A router spindle must be set exactly upright on its slide and stay so when it is changed. Measure from the slide's lower edge and centreline. The slide is 240 wide, 425 high and 25 thick. The spindle's body is 142 wide; its back has six M8 threads, 17 deep, 45 each side at heights 60, 160 and 260, which can't be reached from the front. The cutter's tip hangs 230 below the edge and takes 500 N from any side. A sheet cover, 190 wide inside, is screwed on from both sides at heights 70 and 230, 8.5 in front of the slide, with M5. What is needed is the piece between spindle and slide, 40 a year.

The spindle can only be screwed on from behind, and the slide only from the front, so a plate between them takes both sets of screws. It is routed from 6061-T6 tooling plate, 190 x 385 x 15. The width matches the cover, whose M5 threads sit in the plate's edges.

Six M8 heads are sunk 9 mm into the back and leave 6 mm of plate under them. Six more screws go to the slide, 82 mm each side. Their heads clear the spindle's body by 4.5. Their 9 mm holes give the play for turning the spindle upright sideways; a lean to the front or back is taken out with shims between plate and slide.

Once it stands square, two 10 mm dowel holes, set diagonally, are reamed through plate and slide. The plate then always returns to its setting, but a changed spindle does not: its own six screws also have 0.5 mm of play all round, and the outermost sit 110 mm from their middle, so it can lean by 0.5 / 110 = 0.0045, or 0.26 degrees. Each spindle, the first one too, is therefore set on the bench before these screws are tightened: a test bar in it is brought parallel to the plate's long edge beside the upper dowel, within 0.02 mm over 200. A changed spindle then stands sideways within 2 x 0.02 / 200 = 0.0002, or 0.0115 degrees, of the first. Its lean to the front or back is shimmed anew on the machine.

A 500 N push at the tip tips the plate about its top edge: 500 x 615 / 350 = 880 N on the lowest two screws, which is little for M8.

CAD program (OpenSCAD, mm):

```openscad
// Tramming plate, lying on its back: z = 0 is the face against the slide, x runs from the centreline and y up from the slide's lower edge.

$fn = 96;
eps = 0.01;

PITCH = 0.8;     // M5
CLEAR = 9;       // M8
SINK = [15, 9];  // counterbore for ISO 4762, M8: diameter, depth
DOWEL = 10;
TRAM = [190, 385, 15];
TRAM_SCREWS = [for (y = [-82, 82], v = [35, 195, 305]) [y, v]];
TRAM_DOWELS = [[82, 90], [-82, 270]];  // reamed through plate and slide once the spindle stands square
SPINDLE_SCREWS = [for (y = [-45, 45], v = [60, 160, 260]) [y, v]];
COVER_SCREWS_V = [70, 230];

width = TRAM[0];
height = TRAM[1];
thick = TRAM[2];

// Holes from the face at z = 0 up to depth.
module holes(spots, d, depth) {
    for (p = spots)
        translate([p[0], p[1], -eps])
            cylinder(d = d, h = depth + eps);
}

// Blind threads, drilled two pitches deeper.
module tapped(spots, m, depth) {
    holes(spots, m, depth);
    holes(spots, m - PITCH, depth + 2 * PITCH);
}

module counterbored(spots, depth) {
    holes(spots, CLEAR, depth);
    holes(spots, SINK[0], SINK[1]);
}

// Reamed holes with a lead-in.
module dowel_holes(spots, d, depth) {
    holes(spots, d, depth);
    for (p = spots)
        translate([p[0], p[1], -eps])
            cylinder(r1 = d / 2 + 0.5 + eps, r2 = d / 2, h = 0.5 + eps);
}

difference() {
    translate([-width / 2, 0, 0])
        cube([width, height, thick]);  // every spindle is set parallel to the long edge at x = -95, beside the upper dowel

    holes(TRAM_SCREWS, CLEAR, thick + eps);
    dowel_holes(TRAM_DOWELS, DOWEL, thick + eps);  // H7
    counterbored(SPINDLE_SCREWS, thick + eps);

    for (s = [0, 1])
        mirror([s, 0, 0])
            translate([-width / 2, 0, 0])
                rotate([90, 0, 90])
                    tapped([for (v = COVER_SCREWS_V) [v, thick / 2 + 1]], 5, 13);
}
```
